Seals the bottom plate of a robot's base, which stands on a table that is washed with coolant.

Origin on the base's round axis; x runs back.
- Plate: 3 mm steel; a 144 mm round joined to a box 100 mm wide that ends at x 110.5.
- Opening in the base: a 124 mm round joined to a box 82 mm wide that ends at x 97.
- Fifteen M3 screws at (x, ±y): (−65, 17.5), (−47.5, 47.5), (−17.5, 65), (17.5, 65), (47.5, 47.5), (76, 45.5), (105, 42), and one at (105, 0).
- Each screw is tightened to about 0.3 N m, and pulls with about 480 N.
- The plate lies in a 4.5 mm recess and must not touch the table.
- IP67, oil and coolant, opened for service.
- 1,500 a year.

Small screws can't squeeze a wide gasket. The land between opening and plate edge is about 10 mm wide; covering it all would spread the force over nearly three times the area.

So I use a band 3.5 mm wide that follows the line of the screws, 3 mm inside the plate's edge. Its length is about 525 mm, and the eyes round the screws add about 9 mm² each, which gives 15 × 480 / (525 × 3.5 + 15 × 9) = 3.65 MPa.

- **Eyes:** a ring 7.4 mm across surrounds each 3.4 mm screw hole, so that the band isn't cut through there.
- **Thickness:** 1 mm, meant to close to about 0.8 mm. The plate then sits 4.5 − 0.8 − 3 = 0.7 mm above the table.
- **Material:** nitrile sheet, which stands oil and coolant, cut on a steel-rule die.

I expect 16 to 23% of squeeze round the band, still to be tested.

The model, in OpenSCAD:

```openscad
// Floor gasket. A narrow band along the line of the screws, which they can squeeze, with an eye round each of them.

$fn = 96;

GASKET_FREE = 1;
GASKET_BAND = 3.5;
CLEAR_3 = 3.4;
BOX_X = 111;
FLOOR_D = 144;
FLOOR_HALF = 50;
FLOOR_SCREWS = [
    for (p = [[-65, 17.5], [-47.5, 47.5], [-17.5, 65], [17.5, 65], [47.5, 47.5], [76, 45.5], [105, 42]])
        for (side = [-1, 1])
            [p[0], side * p[1]],
    [105, 0]
];
// the gasket's band runs this far inside the plate's edge; its web round a screw
FLOOR_BAND_IN = 3;
FLOOR_EYE = 2;

// A round body with the box behind it, seen from above.
module keyhole(d, half, back, r = 6) {
    offset(r = -r) offset(delta = r) {
        circle(d = d, $fn = 360);
        hull() {
            translate([0, -half]) square([1, 2 * half]);
            for (side = [-1, 1])
                translate([back - r, side * (half - r)]) circle(r);
        }
    }
}

module floor_plan() {
    keyhole(FLOOR_D, FLOOR_HALF, BOX_X - 0.5, 8);
}

linear_extrude(GASKET_FREE)
difference() {
    union() {
        difference() {
            offset(delta = -FLOOR_BAND_IN) floor_plan();
            offset(delta = -FLOOR_BAND_IN - GASKET_BAND) floor_plan();
        }
        for (p = FLOOR_SCREWS)
            translate(p) circle(CLEAR_3 / 2 + FLOOR_EYE);
    }
    for (p = FLOOR_SCREWS)
        translate(p) circle(CLEAR_3 / 2);
}
```
